The rear cover of a spraying drone keeps rain and spray off the power electronics and shelters two satellite antennas. It comes off for service.

Datum: midway between the two rear arm hinges; x across, y to the rear, z up.

- Four M4 fixings, screwed from above: at x ±26, y 19, on supports that end at z 51; and at x ±104, y 108, on posts that end at z 54.
- Antennas: 27 mm across, at x ±173, y 6, reaching z 95. They need a clear view of the sky through the cover.
- Leads and plugs around x 0, y 60 reach z 55.
- The arms' hinges, 235 mm out on each side at y 0, pass through the cover's sides; their forks reach about z 42.
- The frame's beams, 50 mm square at x ±174, run forward beneath and out through the cover's front, where their tops are at about z 27. A hand must reach the battery plugs from behind and below.
- Full sun, rotor wash, hosing. 200 a year.

An injection mould for a cover about 410 mm wide would never pay on 200 a year. I vacuum form it from 4 mm sheet over one raised tool and trim it on a router. ASA stands sunlight without paint and lets the antennas' signals through, which metal or carbon would not.

Forming sets the shape: 2 degrees of draft, rounded edges, and a nominal wall of 2 mm once the sheet has stretched. Each antenna gets its own turret up to z 102, so the deck round it can stay more than 30 mm lower.

The roof dips to meet its supports: a central recess at z 53 and a dimple over each rear post at z 56, both measured outside. The screws can then be short and clamp the skin directly on metal.

Openings are trimmed in the sides for the hinges and in front for the beams. The rear skirt ends at z -35, which leaves room for a hand below.

The part in CadQuery (millimetres):

```python
"""Rear cover."""

from math import atan2, cos, radians, sin, tan
import cadquery as cq

X = cq.Vector(1, 0, 0)
Z = cq.Vector(0, 0, 1)


def oblong(x0, y0, x1, y1, r=0):
    return [(x0, y0, r), (x1, y0, r), (x1, y1, r), (x0, y1, r)]


def both_sides(half):
    return [*half, *[(-p[0], *p[1:]) for p in reversed(half) if p[0]]]


HINGE_Y = 280
CROSS_Y = 299
RECESS_SCREW_X = 26
COVER_WALL = 2
COVER_EDGE = 5
COVER_DRAFT = 2
REAR_PLAN = [(106, -14, 10), (120, -25, 8), (135, -27, 8), (142, -49.3, 8), (203, -49.3, 8), (203.5, 100, 10), (196, 109.5, 10), (176, 116, 10), (99, 128, 10), (88, 119, 10)]
REAR_DECK, REAR_SADDLE = [(-70, 66), (20, 68.8), (140, 57)], [(-30, 88), (50, 78), (135, 53)]  # arcs along the deck and along the two ribs
REAR_SKIRT, REAR_TABS, RECESS_FLOOR, TURRET, TURRET_TOP, POST, POST_SEAT = -35, -59, 53, (173, 6), 102, (104, 108), 56
SKIRT_STEP = [(124, -45), (124, REAR_SKIRT - 1), (130, REAR_SKIRT + 4, 4), (215, REAR_SKIRT + 4), (215, -45)]
BACK_BEVEL, SHOULDER_BEVEL = (0, 113, 57), (150, 114.5, 56)  # a point on each facet of the back's top edge


def rounds(corners):
    """For each corner (x, y, radius): where its round begins, its middle and its end."""
    for before, here, after in zip([corners[-1], *corners], corners, [*corners[1:], corners[0]]):
        p, r = cq.Vector(*here[:2]), here[2] if len(here) > 2 else 0
        a, b = (cq.Vector(*before[:2]) - p).normalized(), (cq.Vector(*after[:2]) - p).normalized()
        half = a.getAngle(b) / 2
        yield (p + a * (r / tan(half)), p + (a + b).normalized() * (r / sin(half) - r), p + b * (r / tan(half))) if r else (p,)


def outline(corners, plane="XY", offset=0):
    wire = cq.Workplane(plane).workplane(offset=offset)
    for i, (start, *arc) in enumerate(rounds(corners)):
        wire = wire.lineTo(start.x, start.y) if i else wire.moveTo(start.x, start.y)
        if arc:
            wire = wire.threePointArc(*arc)
    return wire.close()


def placed(corners, plane, offset=0):
    """The outline as a face on a plane."""
    face = cq.Face.makeFromWires(outline(corners).val())
    return face.moved(cq.Location(plane) * cq.Location((0, 0, offset)))


def inset(corners, by, radii=True):
    """An anticlockwise outline moved inward."""
    moved = []
    for before, here, after in zip([corners[-1], *corners], corners, [*corners[1:], corners[0]]):
        p, r = cq.Vector(*here[:2]), here[2] if len(here) > 2 else 0
        a, b = (p - cq.Vector(*before[:2])).normalized(), (cq.Vector(*after[:2]) - p).normalized()
        q = p + Z.cross(a + b) * (by / (1 + a.dot(b)))
        moved.append((q.x, q.y, r and r - radii * (by if a.cross(b).z > 0 else -by)))
    return moved


def prism(corners, start, end, plane="XY"):
    return outline(corners, plane, start).extrude(end - start)


def loft(sections, plane=cq.Plane.XY()):
    """A ruled loft through (corners, height) sections."""
    return cq.Workplane(obj=cq.Solid.makeLoft([placed(corners, plane, z).outerWire() for corners, z in sections], True))


def turned(profile, at):
    """Revolves (radius, height) corners about the vertical through a point."""
    return outline(profile, cq.Plane((*at, 0), (1, 0, 0), (0, -1, 0))).revolve(360, (0, 0, 0), (0, 1, 0))


def drafted(plan, top, bottom, level=60):
    """A block with that plan at the given level, and the covers' draft."""
    slope = tan(radians(COVER_DRAFT))
    return loft([(inset(plan, (z - level) * slope, False), z) for z in (bottom, top)]).clean()


def crown(section, through, t):
    """What lies under a cross section that is swung along an arc through three (y, z)."""
    arc = cq.Edge.makeThreePointArc(*[cq.Vector(0, y, z) for y, z in through])
    centre, r, lean = arc.arcCenter(), arc.radius(), radians(25)
    start = centre + cq.Vector(0, -r * sin(lean), r * cos(lean))
    plane = cq.Plane(start, (1, 0, 0), (0, -cos(lean), -sin(lean)))
    return cq.Workplane(obj=cq.Solid.revolve(placed(inset(section, t), plane), 50, centre, centre - X))


def round_top(body, r):
    """Fillets the edges round the patch of faces that look up."""
    edges = [e for f in body.faces().vals() if f.normalAt().z > 0.2 for e in f.Edges()]
    return body.edges().filter(lambda e: sum(e.isSame(other) for other in edges) == 1).fillet(r).clean()


def carve(body, tool, r):
    """Cuts the tool out and fillets the edges where its faces break through the body's."""
    old = cq.Compound.makeCompound(body.edges().vals() + tool.edges().vals())
    return (
        body.cut(tool)
        .edges()
        .filter(lambda e: old.distance(cq.Vertex.makeVertex(*e.positionAt(0.5).toTuple())) > 1e-3)
        .fillet(r)
        .clean()
    )


def rear_form(t, bottom):
    """The rear cover as a solid, t under its skin."""
    saddle = drafted(inset(both_sides([(128, -14.3, 9), (128, 114, 9)]), t), 100, bottom)
    saddle = saddle.intersect(crown(both_sides([(140, -200), (140, -40), (114, 0, 7), (76, 0, 7), (68, -7, 7)]), REAR_SADDLE, t))
    saddle = round_top(saddle, COVER_EDGE - t)

    p = drafted(inset(both_sides(REAR_PLAN), t), 90, bottom)
    p = p.intersect(crown(oblong(-230, -200, 230, 0), REAR_DECK, t))
    p = round_top(p, COVER_EDGE + 1 - t)
    (x0, y0, _), (x1, y1, _) = REAR_PLAN[-3:-1]
    for (x, y, z), skew, half in ((BACK_BEVEL, 0, 64), (SHOULDER_BEVEL, atan2(y1 - y0, x0 - x1), 62)):
        for s in (1, -1) if x else (1,):
            a = -s * skew
            facet = cq.Plane((s * x, y, z), (cos(a), sin(a), 0), (-sin(a), cos(a), 1))
            reach = oblong(-half - t / 2, -25, half + t / 2, 25)
            p = carve(p, loft([(reach, -t), (inset(reach, -15), 10 - t)], facet), 7 - t)
    p = p.union(saddle)

    recess = inset(oblong(-63, -60, 63, 34, 6), -t)
    levels = ((RECESS_FLOOR - t, 1 + 0.5 * t), (RECESS_FLOOR + 1 - 0.5 * t, 0), (100, -4))
    p = carve(p, loft([(inset(recess, by, False), z) for z, by in levels]), 4 - t)
    pad = inset(oblong(-45, -5, 45, 11, 6.5), t / 2)  # marks the cut-out for a top battery plug
    p = p.union(loft([(pad, RECESS_FLOOR - t), (inset(pad, 2.3), RECESS_FLOOR + 3 - t)]))

    arch = both_sides([(58, bottom - 20), (58, -10, 20)])
    draft = radians(COVER_DRAFT)
    back = cq.Plane((0, REAR_PLAN[-1][1] + 60 * tan(draft), 0), (-1, 0, 0), (0, cos(draft), sin(draft)))
    p = p.union(loft([(arch, -t - 0.3), (inset(arch, 5), 1.3 - t)], back))

    for s in (1, -1):
        turret = inset([(-9, 55), (29, 55), (28.4, 68), (27, 70.5), (26.5, 81, 3.4), (21.3, 81, 2), (20, TURRET_TOP, 5), (-9, TURRET_TOP)], t)
        p = p.union(turned([(max(r, 0), z, e) for r, z, e in turret], (s * TURRET[0], TURRET[1])))
        dimple = inset([(-9, POST_SEAT), (4, POST_SEAT), (5, POST_SEAT + 0.6), (5.7, POST_SEAT + 1.8), (6.1, POST_SEAT + 4), (14, POST_SEAT + 13), (-9, POST_SEAT + 13)], -t)
        p = p.cut(turned([(max(r, 0), z) for r, z, _ in dimple], (s * POST[0], POST[1])))
    return p


REAR_COVER_HOLES = [(s * x, y, z) for x, y, z in ((*POST, POST_SEAT), (RECESS_SCREW_X, CROSS_Y - HINGE_Y, RECESS_FLOOR)) for s in (1, -1)]
REAR_SIDE_WAY = [(-43, -90), (104, -90), (104, 30, 8), (60, 47, 8), (-43, 47, 4)]
REAR_BEAM_WAY, REAR_NOTCH = oblong(145, -90, 230, 28.5, 4), [(-70, -70), (70, -70), (62, -39, 4), (-62, -39, 4)]

skin, room = rear_form(0, REAR_TABS), rear_form(COVER_WALL, REAR_TABS - 10)
p = (
    skin.cut(room)
    .cut(prism(oblong(-230, 60, 230, 150), 2 * REAR_TABS, REAR_SKIRT))
    .cut(prism(REAR_NOTCH, 0, 40, "XZ"))
)
for s in (1, -1):
    p = (
        p.cut(prism(REAR_SIDE_WAY, s * 195, s * 230, "YZ"))
        .cut(prism([(s * x, z, r) for x, z, r in REAR_BEAM_WAY], 38, 70, "XZ"))
        .cut(prism([(s * x, *rest) for x, *rest in SKIRT_STEP], -150, -60, "XZ"))
    )
for at in REAR_COVER_HOLES:
    p = p.cut(cq.Workplane("XY", origin=at).circle(4.5 / 2).extrude(-COVER_WALL))

result = p
```
